- Connects one end of a stack of three LR44 cells in a toy to a thin soldered wire. It carries 45 mA at peaks.
- Datum: top edge of the bay's end wall, on the face toward the cells.
- The plastic wall is 2.1 mm thick. A rib of the closing shell hangs 1.2 mm above its top.
- The cell's end face stands 1.6 mm from the wall, with its axis 12 mm below the top. The opening for the contact is 5.6 mm wide.
- Cheeks beside the opening stop the cells 1.0 mm from the wall.
- From 9.4 mm below the top, the wall has a slot 1.3 mm deep.
- Adults change the cells, behind a door that is screwed shut to keep children from them. Children drop the toy. The contact must go in by hand, without glue or screws.
- 400,000 a year.

It has to be spring, clip and solder tag at once, which suits one strip of spring steel, 5 mm wide and 0.2 mm thick. It is stamped, formed and nickel-plated.

The upper bends straddle the wall. The gap between the two legs is 1.9 mm on a 2.1 mm wall, so the clip grips by 0.2 mm. The rib above stops it from climbing off.

On the cell side the leaf leans out by 9.2°. Its crest comes 1.6 mm from the wall and 12 mm down, on the cell's axis. The toe bends back and ends about 0.6 mm inside the slot. When a fall drives the cells 0.6 mm to the cheeks, the toe moves deeper into the slot. As formed, the leaf only just reaches the cell. The force comes from the clip being forced open on the wall, which tilts the leaf toward the cell. It needs a test, also with short cells.

The tag stands free behind the wall with a 1 mm hole for the wire, so soldering is done before the clip goes near the plastic.

The part in build123d (millimetres):

```python
"""Cell contact. A spring clip that straddles the bay's end wall; its leaf presses on the cell, and its solder tag stands free behind. y points to the cell."""

from build123d import *

BAY_END_WALL = 2.1
CONTACT_WIDTH, CONTACT_SHEET, CONTACT_RADIUS, CONTACT_GRIP = 5, 0.2, 0.8, 0.2
CONTACT_HOLE = 1
CONTACT_HOLE_AT = 1.1
CONTACT_PATH = [(2.6, 90), (3, -90), (BAY_END_WALL - CONTACT_GRIP - 2 * CONTACT_RADIUS, -90), (2.6, 9.2), (9.2, -50), (2.9, 0)]


def rod(d, start, way, length):
    return Solid.make_cylinder(d / 2, length, Plane(start, z_dir=way))


def pin(x, y, d, z0, z1):
    return rod(d, (x, y, z0), (0, 0, z1 - z0), abs(z1 - z0))


TAG_END = Vector(CONTACT_GRIP / 2 - BAY_END_WALL - CONTACT_SHEET - CONTACT_RADIUS - CONTACT_PATH[0][0], -CONTACT_PATH[1][0] - CONTACT_RADIUS - CONTACT_SHEET / 2)

middle = CONTACT_RADIUS + CONTACT_SHEET / 2
with BuildPart() as contact:
    with BuildSketch(Plane.YZ):
        with BuildLine():
            at, way = TAG_END, Vector(1, 0)
            for length, turn in CONTACT_PATH:
                at = Line(at, at + way * length) @ 1
                if turn:
                    bend = JernArc(at, way, middle, turn)
                    at, way = bend @ 1, bend % 1
        trace(line_width=CONTACT_SHEET)
    extrude(amount=CONTACT_WIDTH / 2, both=True)
    add(pin(0, TAG_END.X + CONTACT_HOLE_AT, CONTACT_HOLE, TAG_END.Y - 0.5, TAG_END.Y + 0.5), mode=Mode.SUBTRACT)

result = contact.part
```
